- End plate of a robot's neck post. One sits at each end: the lower on the shoulder deck, the upper under the head's floor.
- Datum: the post's axis.
- Post: steel tube, 40 mm outside, wall 1.5 mm; it is never parted from the plate.
- Deck and head floor: 4.5 mm holes on a 44 mm square about the datum, and a 28 mm hole in the middle.
- Screws come from the far side of deck and floor. No spanner reaches the post's side.
- Four cables of 4 mm pass through the middle.
- A neck cover, 108 mm outside, surrounds the post. It is one piece with the head's floor, and the upper plate lies in a 76.6 mm recess in its underside.
- Load: 40 N at the crown, 330 mm above the lower plate, so 13 N m.
- Indoors; 240 a year.

No spanner fits beside the post, so the plate itself carries the threads. Four M4 holes are tapped in 4 mm steel, which gives more than five turns. S235 welds to the tube, and both are coated afterwards with the threads masked.

The 13 N m act on screws 44 mm apart: 300 N, or 150 N for each screw of a pair. M4 holds that easily.

The plate is a 76 mm disc. The screws lie 31 mm from the middle, which leaves 5 mm of rim outside them and 9 mm between hole and tube for the weld. In the neck cover's 76.6 mm recess that leaves 0.3 mm all round, from which the coat still takes its share, so the disc can't be made larger.

The 32 mm bore is smaller than the tube's 37 mm, so the tube's end stands on solid plate. It is larger than the neighbours' 28 mm hole, so no cable catches on its edge. The same disc serves both ends.

CAD program (build123d, mm):

```python
"""Neck flange."""

from build123d import *

NECK_FLANGE = (76, 4)
NECK_PITCH = 44
NECK_BORE = 28
UP = (Align.CENTER, Align.CENTER, Align.MIN)


def grid(across_pitch, along_pitch, at=(0, 0)):
    return [(at[0] + a * across_pitch / 2, at[1] + b * along_pitch / 2) for a in (1, -1) for b in (1, -1)]


def sleeve(outside, inside, length):
    with BuildPart() as tube:
        Cylinder(outside / 2, length, align=UP)
        Hole(inside / 2)
    return tube.part


with BuildPart() as flange:
    add(sleeve(NECK_FLANGE[0], NECK_BORE + 4, NECK_FLANGE[1]))
    with Locations(*grid(NECK_PITCH, NECK_PITCH)):
        Hole(2)

result = flange.part
```
